A mower's deck rises and falls 190 mm on two upright rods, so 600 a year. Heights are from the deck's mounting face.

The rod stands in a steel socket of 20 mm bore, 45 mm high. An 11 mm hole in the 8 mm floor beneath gives access from below. It runs in a ball bushing, 20 mm bore and 45 mm long, fixed to the frame. The bushing's middle is 107 mm up with the deck highest, and 297 mm with it lowest. The bushing must go on from the top.

At 336.5 mm the rod needs a removable stop that catches the bushing's housing if the deck drops too far. Side load at the bushing is 1.8 kN with the deck highest. Grass, dust and water.

Balls run straight on the rod, so its surface has to be hard as well as strong. I use 42CrMo4, turned at the ends, induction hardened, ground, hard chromed against rust and finished to 19.98 mm over the chrome.

With the deck highest the load acts 62 mm above the socket: 1.8 kN x 62 mm = 112 N m, or 142 MPa in a 20 mm rod. That leaves room for knocks from the ground.

The foot has an M10 thread, 26 mm deep, for a bolt through the floor. At 336.5 mm the rod steps down to an M12 stud, 20 mm long; a washer and locknut there make the stop, and come off to free the bushing. The last 3 mm below the step taper by 1 mm a side, so the bushing's balls ride on without being knocked out.

CAD program (build123d, mm):

```python
"""Guide rod."""

import math
from build123d import *

SLIP = 0.02
BLOCK_TOP = 438
GUIDE_D = 20
GUIDE_STUD_L = 20
DECK_TOP = 234
BED_T = 5
BED_TOP = DECK_TOP + BED_T
CUT_RANGE = (10, 200)
SPZ, SPA = (8.5, 9, 7, 8), (11, 11, 9, 10)  # ISO 4183 grooves: datum width, depth under the datum, distance to the pulley's face; the belt's height
BELTS = [(224, SPZ), (208, SPA), (193, SPA)]  # height and section: generator, left rotor, right rotor
ROTOR_TOP = BELTS[1][0] + SPA[2]
ROTOR_H = 58
ROTOR_FOOT = ROTOR_TOP - ROTOR_H
CARRIER_T = 8
BLADE_T = 5
BLADE_PLAY = 0.5
CUT_HEIGHT = ROTOR_FOOT - CARRIER_T - BLADE_PLAY - BLADE_T
GUIDE_STOP_Z = BLOCK_TOP + CUT_HEIGHT - CUT_RANGE[0] + 2  # the stop meets the bushing's housing 2 mm below the deck's lowest working height
METRIC = {3: (0.5, 5.5, 2, 2.4, 4), 5: (0.8, 8, 3.5, 4.7, 6.2), 6: (1, 10, 4, 5.2, 7), 8: (1.25, 13, 5.3, 6.8, 9.2),
          10: (1.5, 16, 6.4, 8.4, 11.4), 12: (1.75, 18, 7.5, 10.8, 14.4), 16: (2, 24, 10, 14.8, 19.6)}
GUIDE_THREAD = 26
CUT = Mode.SUBTRACT


def tan(degrees):
    return math.tan(math.radians(degrees))


def outline(*corners):
    """A polygon; a third number rounds that corner."""
    with BuildSketch() as s:
        Polygon(*[c[:2] for c in corners], align=None)
        for x, y, r in (c for c in corners if len(c) == 3):
            fillet(s.vertices().sort_by_distance((x, y, 0))[0], r)
    return s.sketch


def half_section(*corners):
    """Radius and height, to be revolved about z."""
    return Plane.XZ * outline(*corners)


def tapped(d, depth):
    """What a blind tapped hole takes out, from z = 0 down: thread, tap drill and its point."""
    pitch = METRIC[d][0]
    core, floor = round(d - pitch + 0.01, 1) / 2, -depth - 3 * pitch
    with BuildPart() as p:
        revolve(half_section((0, 0), (0, floor - core * tan(20)), (core, floor), (core, -depth), (d / 2, -depth), (d / 2, 0)), Axis.Z)
    return p.part


GUIDE_RELIEF, GUIDE_LEAD = (9.4, 3), (1, 3)  # the ball bushing goes on over the lead-in

r, stop = (GUIDE_D - SLIP) / 2, GUIDE_STOP_Z - BED_TOP
(neck, relief), top = GUIDE_RELIEF, GUIDE_STOP_Z - BED_TOP + GUIDE_STUD_L
with BuildPart() as p:
    revolve(half_section((0, 0), (r - 1, 0), (r, 1), (r, stop - GUIDE_LEAD[1]), (r - GUIDE_LEAD[0], stop), (neck / 2, stop), (neck / 2, stop + relief),
                         (6, stop + relief), (6, top - 1.3), (4.7, top), (0, top)), Axis.Z)  # M12
    with Locations(Rot(180, 0, 0)):
        add(tapped(10, GUIDE_THREAD), mode=CUT)

result = p.part
```
